Design the shadow-caster for a folding sundial. Datum: centre of the dial's top face, y north.

It turns about the line x 0, z 4, in 2.05 mm holes through two round posts, 5.5 across, at y -20.5 and 15. A set screw in the north post presses on its end for friction. Upright, it stops against a wall at x -1.25 that faces east, from the surface to 0.8 below, on a rib between y -10 and -6.6. Then it folds flat to the west, staying within 43 of the centre.

The shadow edge rises northward at 60°, on a line that meets the dial at y -18. The hour lines are drawn for a plate 2.5 thick and start 24.5 from the centre. The noon sun stands up to 53° over the dial. A fingertip may push the tip with 10 N. 1,500 a year, no press tools.

The highest sun throws the shortest shadow, and that sets the height. The straight edge ends about 36 mm above the dial, so at 53° its shadow reaches 29 mm north of centre. Below about 32 mm it would stop short of the scale. Folded, it stays within 33 mm of the centre.

The plate is half-hard C260, 2.5 thick to suit the hour lines, laser cut and pierced. A 3.4 mm bar along the bottom ends in trunnions, 1.95 across and 2.2 long, milled from stubs left by the laser. The bar is 0.2 shorter than the space between the posts, so that the set screw, not the fit, makes the friction.

A heel under the bar goes 0.45 below the dial's surface and meets the wall. Ten newtons at the tip becomes 10 x 32 / 4.2 = 76 N there, about 36 MPa at the heel's root. The heel is milled to height.

The part in CadQuery (millimetres):

```python
"""Gnomon. The origin is on the axis it turns about, 4 mm above the dial's centre."""

from math import radians, tan
import cadquery as cq

STYLE_ANGLE, STYLE_Y, STYLE_H = 60, -18, 37  # the shadow edge, and its foot on the dial
POST_D = 5.5
POST_Y = (-20.5, 15)
AXIS_H = 4
PLATE_T, BAR_H, BAR_ROUND, BAR_ROUND_Y = 2.5, 3.4, 1.2, 7
TRUNNION_D = 1.95
TRUNNION_L = 2.2
END_GAP = 0.2
HEEL_DROP = 4.45
HEEL = [(-10, -BAR_H / 2, 0.3), (-10, -HEEL_DROP, 0), (-5, -HEEL_DROP, 0), (-4.3, -BAR_H / 2, 1.2)]
BRACE = [(5, BAR_H / 2, 0.4), (7.4, 8.5, 4.5), (1, 14, 4), (2.7, 21, 0.8), (0.8, 22, 0.3), (4.4, 29, 3)]
WINDOW = [(-12, BAR_H / 2, 0.4), (2.3, BAR_H / 2, 3), (5, 8.3, 3.5), (-1.1, 13.3, 3), (-1.2, 16, 0.4), (-3.6, 16, 0.6)]
BAR_ENDS = (POST_Y[0] + POST_D / 2, POST_Y[1] - POST_D / 2 - END_GAP)


def rounded(corners):
    """A polygon from (x, y, corner radius)."""
    points = [c[:2] for c in corners]
    shape = cq.Sketch().polygon(points + points[:1])
    for x, y, r in corners:
        if r:
            shape.reset().vertices(cq.selectors.NearestToPointSelector((x, y, 0))).fillet(r)
    return shape.reset()


def gnomon_outline():
    style = lambda z: STYLE_Y + (z + AXIS_H) / tan(radians(STYLE_ANGLE))
    (south, north), top, tip = BAR_ENDS, BAR_H / 2, STYLE_H - AXIS_H
    return rounded([(south, -top, 0), *HEEL, (north, -top, 0), (north, top, 0), *BRACE, (style(tip), tip, 0.6), (style(top), top, 0.3), (south, top, 0)])


plate = cq.Workplane("YZ").placeSketch(gnomon_outline()).extrude(PLATE_T / 2, both=True)
window = cq.Workplane("YZ").placeSketch(rounded(WINDOW)).extrude(PLATE_T / 2, both=True)

bar = (
    cq.Workplane("XZ", origin=(0, BAR_ROUND_Y, 0))
    .rect(PLATE_T, BAR_H)
    .extrude(BAR_ROUND_Y - BAR_ENDS[1])
)
bar_corners = bar.cut(bar.edges("|Y").fillet(BAR_ROUND))

trunnions = (
    cq.Workplane("XZ", origin=(0, BAR_ENDS[0] - TRUNNION_L, 0))
    .circle(TRUNNION_D / 2)
    .extrude(BAR_ENDS[0] - BAR_ENDS[1] - 2 * TRUNNION_L)
)

result = plate.cut(window).cut(bar_corners).union(trunnions)
```
